- Axle and clamping bolt of a hand-set friction elbow in oak.
- Datum: middle of the hub that it is fixed in. Front is minus.
- Hub from −7 to +7 mm, 8.2 mm bore. Its front face has a pocket 15 × 10.05 mm, 2.3 deep. An M4 screw crosses the pivot at 0, square to the pocket's long sides.
- Front: washer 1.52 mm thick with a 6.8 mm bore, and an M6 cap nut with 7.2 mm of thread, both locked on the pivot before it goes in.
- Rear: turning arm from 7 to 18 mm, 8.3 mm bore, which may shrink. Then a 1.9 mm washer that must not turn, with an 8.3 × 6.45 mm hole.
- Then a spring of 9.6 mm inside diameter, set 9 mm long, with 1 mm more allowed; a 1.2 mm seat with a 5.3 mm bore; an M5 wing nut, 6.5 mm hub.
- Up to 38 N and 0.32 N m. Ten a year.

One turned piece does the work of axle, bolt and key. It is stainless 303, since oak attacks plating, and has an 8 mm journal.

In front, a head 14 mm across and 2 mm thick lies in the pocket. Its two flats, 10 mm apart, turn the 4.5 mm cross hole toward the screw. The cap nut locks the washer against this head, steel on steel, and a 6.6 mm pilot centres the washer. The M6 stud reaches 6.6 mm past the washer, so it doesn't bottom in the cap nut.

Behind, two flats 6.4 mm apart hold the keyed washer. They start at 17 mm, 1 mm inside the arm, so the washer can follow the wood as it shrinks.

The journal ends at 27.9 mm and the set spring at 28.9, so the seat stops the nut after 1 mm. The 10 mm M5 stud passes right through the wing nut's hub.

The model, in CadQuery:

```python
"""Elbow pivot."""

import cadquery as cq

LEAD_IN = 0.5
HUB_T = 14
ARM_T = 11
M5 = 5
M6 = 6
SCREW_HOLE = 4.5                                 # the draw screw's, in wood and pivot
LIGHT_SPRING = (1.2, 12, 9)                      # wire, outside diameter, fitted length: 4.8 N/mm, 34 N as set
TAKE_UP = 1                                      # a nut goes this much further, until its spring seat meets the journal's end
PIN_D, PIN_CHAMFER = 8, 0.3
HEAD_D, HEAD_AF, HEAD_T = 14, 10, 2              # the cap nut locks the fender washer on it, and its flats key it in the wood
PILOT_D, PILOT_L = 6.6, 1                        # centres the fender washer
RELIEF_D, RELIEF_W, THREAD_CHAMFER = {M5: 3.7, M6: 4.4}, 1.5, 0.6
CAP_STUD, NUT_STUD = 8.1, 10                     # the M6 and the M5 end
KEY_AF = 6.4
KEY_IN = 1                                       # the flats reach into the arm, so that the washer follows it as it shrinks
KEYED_T = 1.9


def half_section(points):
    """The section of a turned piece, from (radius, z) corners."""
    return cq.Workplane("XZ").polyline(points).close()


def stud_end(d, shoulder, length, way):
    """Corners from a shoulder over the thread relief to the tip of a stud."""
    r, relief = d / 2, RELIEF_D[d] / 2
    corners = [(relief, 0), (relief, RELIEF_W), (r, RELIEF_W), (r, length - THREAD_CHAMFER), (r - THREAD_CHAMFER, length), (0, length)]
    return [(radius, shoulder + way * z) for radius, z in corners]


def journal_end(z):
    """Corners from a journal over its end, which is the spring seat's stop, to the tip of the M5 stud."""
    return [(PIN_D / 2, z - PIN_CHAMFER), (PIN_D / 2 - PIN_CHAMFER, z), *stud_end(M5, z, NUT_STUD, 1)]


def pivot_stations(thickness, spring):
    """The head's face, the start of the flats and the journal's end, from the middle of the hub that the pivot is pinned in."""
    back = thickness / 2 + ARM_T
    return -thickness / 2, back - KEY_IN, back + KEYED_T + spring[2] - TAKE_UP


thickness = HUB_T
spring = LIGHT_SPRING

front, key, rear = pivot_stations(thickness, spring)
pin = half_section([*stud_end(M6, front - PILOT_L, CAP_STUD - PILOT_L, -1)[::-1], (PILOT_D / 2, front - PILOT_L), (PILOT_D / 2, front),
                    (HEAD_D / 2, front), (HEAD_D / 2, front + HEAD_T - PIN_CHAMFER), (HEAD_D / 2 - PIN_CHAMFER, front + HEAD_T),
                    (PIN_D / 2, front + HEAD_T), *journal_end(rear)]).revolve(360, (0, 0, 0), (0, 1, 0))

for across, z0, z1 in [(HEAD_AF, front, front + HEAD_T), (KEY_AF, key, rear)]:
    flats = (
        cq.Workplane("XY", origin=(0, 0, z0))
        .rarray(1, across + HEAD_D, 1, 2)
        .rect(HEAD_D, HEAD_D)
        .extrude(z1 - z0)
    )
    pin = pin.cut(flats)

for side in ("XZ", "ZX"):
    pin = (
        pin.copyWorkplane(cq.Workplane(side).workplane(offset=PIN_D / 2))
        .pushPoints([(0, 0)])
        .cskHole(SCREW_HOLE, SCREW_HOLE + 2 * LEAD_IN, 90, depth=PIN_D)
    )

result = pin
```
